Acid enters a pump chamber past a loose ball, which must shut when the flow turns back. Design the ring that the ball rests on. Heights are from the floor of its pocket.
- The pocket is 25 mm wide and vertical, with a 16 mm hole rising through its floor.
- The ball is PTFE, 19.05 mm. Its cage starts at 7 mm, is 20 mm wide inside and has its roof at 27 mm.
- The ball needs at least 5 mm of lift.
- Flow is 40 L/min upwards, at no more than 3.5 m/s through the ring.
- Up to 5 bar acts from above when shut. Nothing may leak round the outside.
- Hot acids and bases, 5 to 100 °C; neither metal nor rubber.
- The ring must be replaceable. 600 a year.

With rubber barred, the ring has to seal in its pocket by itself. I turn it from PTFE to 25.08 mm, so it is pressed in 0.08 mm tight, with a 0.5 mm chamfer to start it. It is 7 mm long and fills the height under the cage.

A 15 mm bore has 177 mm², which gives 3.8 m/s at 40 L/min: 0.3 m/s too fast. So the bore is 16 mm, as wide as the hole below it, which gives 201 mm² and 3.3 m/s. At the top the bore opens in a cone, 30° to the axis and 2 mm deep, out to 18.3 mm. The ball touches that cone on a circle of 19.05 × cos 30° = 16.5 mm, clear of both edges, the nearer by 0.25 mm a side, and can lift 7.3 mm before it meets the roof.

Back pressure presses the ring down on its step: 491 mm² × 0.5 MPa = 245 N. Inside the chamfer some 254 mm² carries it, so the PTFE sees about 1 MPa.

CAD program (OpenSCAD, mm):

```openscad
// Inlet seat.

$fn = 96;

EDGE = 0.5;
SQUEEZE = 0.04;  // a side, by which the ring is larger than its pocket
LOWER_D = 25;
SEAT_BORE = 16;
SEAT_T = 7;
SEAT_CONE = 2;
SEAT_ANGLE = 30;
SEAT_LIP = SEAT_BORE / 2 + SEAT_CONE * tan(SEAT_ANGLE);

module seat(pocket) {
    r = pocket / 2 + SQUEEZE;
    rotate_extrude()
        polygon([
            // outside, its lower edge broken
            [r - EDGE, 0],
            [r, EDGE],
            [r, SEAT_T],
            // bore, opening into the cone of the seat
            [SEAT_LIP, SEAT_T],
            [SEAT_BORE / 2, SEAT_T - SEAT_CONE],
            [SEAT_BORE / 2, 0]
        ]);
}

seat(LOWER_D);
```
